An air hose and a cable, each 6 mm thick and side by side at 6.5 mm pitch, must slide to and fro past a robot's rolling forearm joint. Two guides lead them, one on each side of the joint. The lines pass a guide 22 mm above its seat, along x, which points away from the joint. Toward the joint they may leave at up to 60° to any side; at the other end they run on to a fixed clip or a coil, above or beside the screws. They must not bend tighter than an 18 mm radius. The seat is flat, with M4 threads at x = 21 and 31 mm from the guide's middle, and on the joint's side it ends within 10 mm of that middle. Coolant mist and constant rubbing are to be expected. At two per arm, 800 are needed a year.

Lines that leave to any side need a round mouth, so the guide is a ring flared at both ends. Its inner surface curves with an 18 mm radius through 60° each way: however the lines swing on the joint's side, they lie on that curve and cannot kink. Over the foot they can lean only about 10° straight toward the seat before they rub on a screw head, so the foot points away from the joint, and there the lines must be led past the heads. The waist is 18 mm, against 12.5 mm for the two lines side by side.

The ring's wall is 2.5 mm with rounded rims. A short web joins it to a 4 mm foot, 44 × 12 mm, which reaches out to one side so that both screw heads stay clear of the flare.

A throat that widens both ways would need a mould with opposed cores, too dear for 800 a year. Printed from PA12 powder it needs no tooling, and the nylon slides well once it has been tumbled smooth.

CAD program (CadQuery, mm):

```python
"""Hose eye. A trumpet at both ends, over which the lines slide and bend at three times their diameter."""

import math
import cadquery as cq

CLEAR = {3: 3.4, 4: 4.5, 5: 5.5, 6: 6.6, 8: 9, 16: 18}


def polar(radius, angle, centre=(0, 0)):
    return (centre[0] + radius * math.cos(math.radians(angle)), centre[1] + radius * math.sin(math.radians(angle)))


HOSE_D = 6
EYE_WAIST, EYE_FLARE, EYE_WALL, EYE_H = 18, (3 * HOSE_D, 60), 2.5, 22  # flare: radius, angle
EYE_FOOT, EYE_FOOT_AT, EYE_FOOT_T, EYE_WEB, EYE_SCREWS = (44, 12, 3), (14, 0), 4, (16, 8, 3), [(21, 0), (31, 0)]


def oblong(w, h, r, height, centre=(0, 0)):
    """A block with rounded upright edges, standing on XY."""
    return (
        cq.Workplane("XY")
        .center(*centre)
        .rect(w, h)
        .extrude(height)
        .edges("|Z")
        .fillet(r)
    )


radius, angle = EYE_FLARE
centre = (0, EYE_WAIST / 2 + radius)
inner, middle, outer = (
    [polar(r, 270 + k * angle, centre) for k in (-1, 0, 1)]
    for r in (radius, radius - EYE_WALL / 2, radius - EYE_WALL)
)

bore = (
    cq.Workplane("XY", origin=(0, 0, EYE_H))
    .moveTo(*middle[0])
    .threePointArc(middle[1], middle[2])
    .lineTo(middle[2][0], 0)
    .lineTo(middle[0][0], 0)
    .close()
    .revolve(360, (0, 0, 0), (1, 0, 0))
)
trumpet = (
    cq.Workplane("XY", origin=(0, 0, EYE_H))
    .moveTo(*inner[0])
    .threePointArc(inner[1], inner[2])
    .tangentArcPoint(outer[2], relative=False)
    .threePointArc(outer[1], outer[0])
    .tangentArcPoint(inner[0], relative=False)
    .close()
    .revolve(360, (0, 0, 0), (1, 0, 0))
)
screws = cq.Workplane("XY").pushPoints(EYE_SCREWS).circle(CLEAR[4] / 2).extrude(EYE_FOOT_T)

eye = (
    oblong(*EYE_FOOT, EYE_FOOT_T, EYE_FOOT_AT)
    .union(oblong(*EYE_WEB, EYE_H))
    .cut(bore)
    .union(trumpet)
    .cut(screws)
)

result = eye
```
